Each side of a mobile robot's welded frame needs a level member at the top. It carries the plate under the torso and the arms of a hand-hold. Datum: the middle of its length, in its top plane.

- Two sloping 25 × 25 mm steel frame tubes meet it, one at each end, on its own centre line. They fall away at 31.5°, and their top faces cut the top plane at ±158.6 mm.
- The torso's plate lies on top. Three M5 screws come down at −112, 0 and +112 mm, 5.5 mm inboard of the centre line, and nothing can be reached from below.
- Two 40 × 20 mm arms are welded to the outer side at ±110 mm.
- Loads: 340 N down at mid-length from the plate; 400 N up through the arms, acting 131 mm outboard.
- Indoor use. 20 a year.

The neighbours are welded 25 mm steel tube, so this is the same stock in S235: 25 × 25 with a 2 mm wall, sawn to length. Each end is cut at 15.75°, half the slope, so that both tubes show the same section at the joint and weld all round. The top face is 317 mm long and the underside 7 mm shorter at each end.

Taken as simply supported, 340 N gives 340 × 317 / 4 = 27 N m, about 27 N/mm² at a screw hole. The arms twist the rail with 52 N m, half to each end, which the closed section takes at 12 N/mm². An open angle would twist far more.

A 2 mm wall is too thin for an M5 thread, and a nut cannot be held inside. The three holes are therefore 7 mm with a small countersink, for rivet nuts set from above. They are drilled in a jig after welding, so that they match the plate.

CAD program (CadQuery, mm):

```python
"""Top rail. Its origin is at one end of its top face, so the brief's datum lies at x = TOP_HALF; y points inboard."""

import math
import cadquery as cq


def sin(degrees):
    return math.sin(math.radians(degrees))


def tan(degrees):
    return math.tan(math.radians(degrees))


SKIN = 1.52
PLATE_8 = 7.94
TUBE = 25
TUBE_WALL = 2
TUBE_R = 3
RIVET_NUTS = {4: (6, 7, 10), 5: (7, 8, 11)}  # body, small countersunk head, length
DECK_Y = 149
DECK_Z = 636
NOSE_SLOPE = 31.5
FRAME_X = 157.5
FRAME_TOP = DECK_Z - SKIN - PLATE_8
TOP_HALF = DECK_Y + (DECK_Z - FRAME_TOP) / tan(NOSE_SLOPE) - 2 * SKIN / sin(NOSE_SLOPE)
PEDESTAL_SCREWS = [(152, -112), (152, 0), (152, 112)]

length = 2 * TOP_HALF
bevel = TUBE * tan(NOSE_SLOPE / 2)
inside = TUBE - 2 * TUBE_WALL
body, head, _ = RIVET_NUTS[5]

# Box tube, overlong at both ends
middle = cq.Workplane("XY", origin=(TOP_HALF, 0, -TUBE / 2))
bore = middle.box(length + 80, inside, inside).edges("|X").fillet(TUBE_R - TUBE_WALL)
tube = middle.box(length + 80, TUBE, TUBE).edges("|X").fillet(TUBE_R).cut(bore)

# Bevelled ends
side = (
    cq.Workplane("XZ")
    .polyline([(0, 0), (length, 0), (length - bevel, -TUBE), (bevel, -TUBE)])
    .close()
    .extrude(TUBE, both=True)
)

# Countersunk holes for the rivet nuts, through the top wall only
result = (
    tube.intersect(side)
    .copyWorkplane(cq.Workplane("XY"))
    .pushPoints([(y + TOP_HALF, FRAME_X - x) for x, y in PEDESTAL_SCREWS])
    .cskHole(body, head, 90, depth=TUBE_WALL + 0.5)
)
```
